We need one piece that holds a delivery robot's lidar and its front depth camera in line with each other. Take the lidar's vertical axis and the plane of its seat as datum, x to the rear, z up.

The lidar weighs 130 g. Its base is 50 x 50 mm and 35 high, with two M3 threads underneath at x = 5, y = ±18. It rises through a 54 mm square hole in a 4 mm aluminium deck whose underside is at z = 26. You may tap the deck anywhere up to 60 mm either side of the axis.

The camera weighs 75 g and looks forward and level. Its back stands at x = -18, with two M3 threads at y = ±14, z = -26.

Both must keep their aim while the robot rolls over sills indoors. 800 a year.

Both sensors hang below the deck, so I make a stirrup: a floor under the lidar, a leg up each side and two feet against the deck. One more flange, bent down from the floor's front edge, carries the camera. With all seats on one piece, only its bends come between the two sensors' aims.

It is 2 mm DC01 steel, laser-cut, bent and zinc plated. The load is about 2 N, so stiffness and easy bending settle the gauge. The legs' inner faces are 54 mm apart, which leaves 2 mm beside the lidar. The strap is 37 mm wide, and each foot takes two M4 screws, 19 mm apart, so it can't turn.

The camera flange is 42 mm wide, narrower than the floor between the side bends, so its bend stays clear of theirs. Its holes are 3.4 mm for M3, which leaves room to roll the camera about 0.8° either way and set it level, but not to tilt or swing it. Its pitch and heading come from the flange's bend, so that is the one to check with a square.

The model, in OpenSCAD:

```openscad
// Lidar bracket. Hangs under the sensor deck; its front flange carries the depth camera. z = 0 is the lidar's seat.

$fn = 96;
eps = 0.01;

SIDES = [-1, 1];                                  // left, right
CLEAR_3 = 3.4;                                    // clearance holes by screw size
CLEAR_4 = 4.5;
SLOT_FLOOR = 368;
CAMERA_Z = 312;
DECK = 4;
BRACKET = 2;
SENSOR_DECK_Z = SLOT_FLOOR - DECK;
LIDAR_Z = 338;
LIDAR_BOX = [50, 50, 35];
LIDAR_HOLES = [[5, -18], [5, 18]];
CAMERA_HOLES = 28;
LIDAR_BRACKET_X = [-14, 23];
LIDAR_FEET = [for (x = [-5, 14], y = [-44, 44]) [x, y]];     // from the lidar's axis

CAMERA_BACK = LIDAR_BRACKET_X[0] - 2 * BRACKET;

front = LIDAR_BRACKET_X[0];
rear = LIDAR_BRACKET_X[1];
leg = LIDAR_BOX[1] / 2 + 1.5 * BRACKET;
foot = LIDAR_FEET[1][1] + 9;
floor_z = -BRACKET / 2;
top = SENSOR_DECK_Z - LIDAR_Z - BRACKET / 2;
camera = CAMERA_Z - LIDAR_Z;

function heading(p, q) = atan2(q[1] - p[1], q[0] - p[0]);
function normal(angle) = [-sin(angle), cos(angle)];

// One edge of a bent sheet: side is 1 for the left of the path, -1 for the right.
function edge(points, thick, side) = [
    for (i = [0 : len(points) - 1])
        let (
            last = len(points) - 1,
            p = points[i],
            a = i == 0 ? heading(p, points[1]) : heading(points[i - 1], p),
            b = i == last ? a : heading(p, points[i + 1]),
            turn = i == 0 ? 0 : atan2(sin(b - a), cos(b - a)),
            way = sign(turn),
            mitre = (normal(a) + normal(b)) * thick / 2 / (1 + cos(turn)),
            centre = p + 3 * way * mitre,
            radius = side == way ? thick : 2 * thick,
            steps = $fn / 4
        )
        each (i == 0 || i == last
            ? [p + side * mitre]
            : [for (k = [0 : steps]) centre - way * radius * normal(a + turn * k / steps)])
];

// Section of a sheet whose middle runs through points, bent at a radius of one thickness.
module bent(points, thick) {
    left = edge(points, thick, 1);
    right = edge(points, thick, -1);
    polygon(concat(right, [for (i = [len(left) - 1 : -1 : 0]) left[i]]));
}

// Holes that go down from each place at height z.
module bores(places, z, d, depth) {
    for (p = places)
        translate([p[0], p[1], z - depth - eps])
            cylinder(d = d, h = depth + 2 * eps);
}

difference() {
    union() {
        translate([front, 0, 0])
            rotate([90, 0, 90])
                linear_extrude(rear - front)
                    bent([[-foot, top], [-leg, top], [-leg, floor_z],
                          [leg, floor_z], [leg, top], [foot, top]], BRACKET);
        rotate([90, 0, 0])
            linear_extrude(2 * 21, center = true)
                bent([[0, floor_z], [CAMERA_BACK + BRACKET / 2, floor_z],
                      [CAMERA_BACK + BRACKET / 2, camera - 10]], BRACKET);
    }
    bores(LIDAR_FEET, top + BRACKET / 2, CLEAR_4, BRACKET);
    bores(LIDAR_HOLES, 0, CLEAR_3, BRACKET);
    for (side = SIDES)
        translate([CAMERA_BACK - eps, side * CAMERA_HOLES / 2, camera])
            rotate([0, 90, 0])
                cylinder(d = CLEAR_3, h = BRACKET + 2 * eps);
}
```
